This carrier takes the torque of the last three planets in a small gearhead and passes it to the wheel's shaft. z = 0 is its face toward the planets, and z runs toward the wheel.

The planets are acetal, 2 mm wide, with 1.45 mm bores on a 2.7 mm radius, and lie between z −2.08 and −0.08. The steel shaft has a knurled end 2.5 mm across from z 0 to 1.3, then steps up to 2.99.

The housing leaves a room 7.5 mm across up to z 0.88, where its floor stops the carrier. A 4.2 mm hole goes on through the floor to a bush at z 1.48.

Stall torque is 0.046 N m. Pulling the wheel off puts 30 N along the shaft, and the carrier must hold it against the floor. It turns at up to 417 rpm, greased. Plan for 20,000 a year.

I mould PA6 straight round the knurled shaft end: the knurl then carries both torque and pull with no press fit to crack a small nylon hub.

The disc is 7.2 across and 0.8 thick. On its own it would hold only 0.8 mm of knurl, so a 3.9 mm hub runs on through the housing's hole to z 1.3 and uses the whole length. The torque then shears the nylon by 46 / 1.25 / (π × 2.5 × 1.3) = 3.6 MPa.

The pins are the loaded part. Each takes 46 / (3 × 2.7) = 5.7 N about 1 mm out, which bends a 1.4 mm pin to 21 MPa. They are 1.9 long, so they stop short of the planets' far faces, and their ends are chamfered.

One side of the rim is cut flat, 3.1 from the axis. The gate sits there, and its stub can't rub in the 7.5 mm room.

The model, in OpenSCAD:

```openscad
// Output carrier.

$fn = 96;

MODULE = 0.2;
SUN_TEETH = 9;
PLANET_TEETH = 18;
PLANETS = 3;
ORBIT = MODULE * (SUN_TEETH + PLANET_TEETH) / 2;
OUTPUT_W = 2;
OUTPUT_PIN_D = 1.4;  // carries the wheel's torque; the gearhead's first planets have smaller bores and won't go on these pins
PIN_LEAD = 0.1;
END_RELIEF = 0.1;  // keeps the pins' ends clear of the next piece
CARRIER_D = 7.2;
CARRIER_T = 0.8;
SPIGOT_D = 2.5;
SPIGOT_L = 1.3;
CARRIER_HUB_D = 3.9;
GATE_FLAT = 3.1;  // on the rim; keeps the gate's stub off the housing's wall
eps = 0.01;

// A pin below z = 0, with a lead on its free end.
module pin(length, d) {
    rotate_extrude()
        polygon([
            [0, -length],
            [d / 2 - PIN_LEAD, -length],
            [d / 2, -length + PIN_LEAD],
            [d / 2, eps],
            [0, eps]
        ]);
}

// A disc on z = 0, with the pins for planets of that width below it.
module carrier_blank(width, pin_d) {
    cylinder(h = CARRIER_T, d = CARRIER_D);
    for (i = [0 : PLANETS - 1])
        rotate([0, 0, i * 360 / PLANETS])
            translate([ORBIT, 0, 0])
                pin(width - END_RELIEF, pin_d);
}

difference() {
    union() {
        carrier_blank(OUTPUT_W, OUTPUT_PIN_D);
        cylinder(h = SPIGOT_L, d = CARRIER_HUB_D);
    }
    // the shaft's knurled spigot is moulded in
    translate([0, 0, -eps])
        cylinder(h = SPIGOT_L + 2 * eps, d = SPIGOT_D);
    // gate flat
    translate([-GATE_FLAT - CARRIER_D, -CARRIER_D / 2, -eps])
        cube([CARRIER_D, CARRIER_D, CARRIER_T + 2 * eps]);
}
```
